- Lets the arm support of an elbow therapy machine swing by hand round a fixed upright pivot.
- Datum: pivot axis, hub's mid height.
- Pivot journal: 25.92 mm across, hard-chromed. A 40 mm collar lies 16 mm below the datum and an end washer 16.2 mm above it.
- A 3 mm pin stands 4 mm out of the collar, 16.5 mm from the axis. It has to end the swing after 90°.
- Two 5 mm stainless plates, 40 mm apart, carry the arm from the hub's sides. A locking lug joins its back.
- The arm's weight tilts the hub with up to 60 N·m.
- Make 300 a year.

The hub is a short plain bearing, 32 mm long between collar and washer, which leaves 0.2 mm of end play. Tilting presses hardest at its ends: 6 × 60,000 / (26 × 32²) = 13.5 MPa. That is modest for a joint turned by hand on hard chrome, so it needs no bush.

It is turned from stainless 304, which welds to the plates. The outside is 40 mm, so both plates lie against it. Welding would pull a finished bore out of round, so the 26 mm bore is cut to size afterwards.

The stop is an arc groove in the lower face, 3.2 mm wide and 4.5 mm deep, with 90° between its end centres. The pin runs in it out of reach of fingers. It leaves 1.9 mm of wall on either side.

CAD program (CadQuery, mm):

```python
"""Swivel hub. The pin on the pivot's collar runs in the arc groove and ends the swing."""

import math

import cadquery as cq

PLANE_RANGE = (0, 90)
HUB_D = 40
HUB_H = 32
PIVOT_D = 26
COLLAR_T = 8
STOP_R = 16.5


def polar(radius, bearing):
    angle = math.radians(bearing)
    return (radius * math.cos(angle), radius * math.sin(angle))


def arc_groove(face, radius, bearings, width, depth):
    """A round-ended groove about z that rises into a face."""
    start, end = bearings
    middle = (start + end) / 2
    inner, outer = radius - width / 2, radius + width / 2
    return (
        cq.Workplane("XY", origin=(0, 0, face))
        .moveTo(*polar(outer, start))
        .threePointArc(polar(outer, middle), polar(outer, end))
        .tangentArcPoint(polar(inner, end), relative=False)
        .threePointArc(polar(inner, middle), polar(inner, start))
        .tangentArcPoint(polar(outer, start), relative=False)
        .close()
        .extrude(depth)
    )


def lathe(profile):
    """Revolves (diameter, z) corners about z."""
    return (
        cq.Workplane("XZ")
        .polyline([(d / 2, z) for d, z in profile])
        .close()
        .revolve(360, (0, 0), (0, 1))
    )


STOP_D, STOP_L, STOP_BEARING = 3, 12, 135  # the stop pin and where it stands on the collar


def hub_profile(bore, d, length):
    return [
        (bore + 1, -length / 2),
        (d - 1, -length / 2),
        (d, 0.5 - length / 2),
        (d, length / 2 - 0.5),
        (d - 1, length / 2),
        (bore + 1, length / 2),
        (bore, length / 2 - 0.5),
        (bore, 0.5 - length / 2),
    ]


SWIVEL_HUB = hub_profile(PIVOT_D, HUB_D, HUB_H)

groove = arc_groove(
    -HUB_H / 2,
    STOP_R,
    [STOP_BEARING + plane for plane in PLANE_RANGE],
    STOP_D + 0.2,
    STOP_L - COLLAR_T + 0.5,
)

result = lathe(SWIVEL_HUB).cut(groove)
```
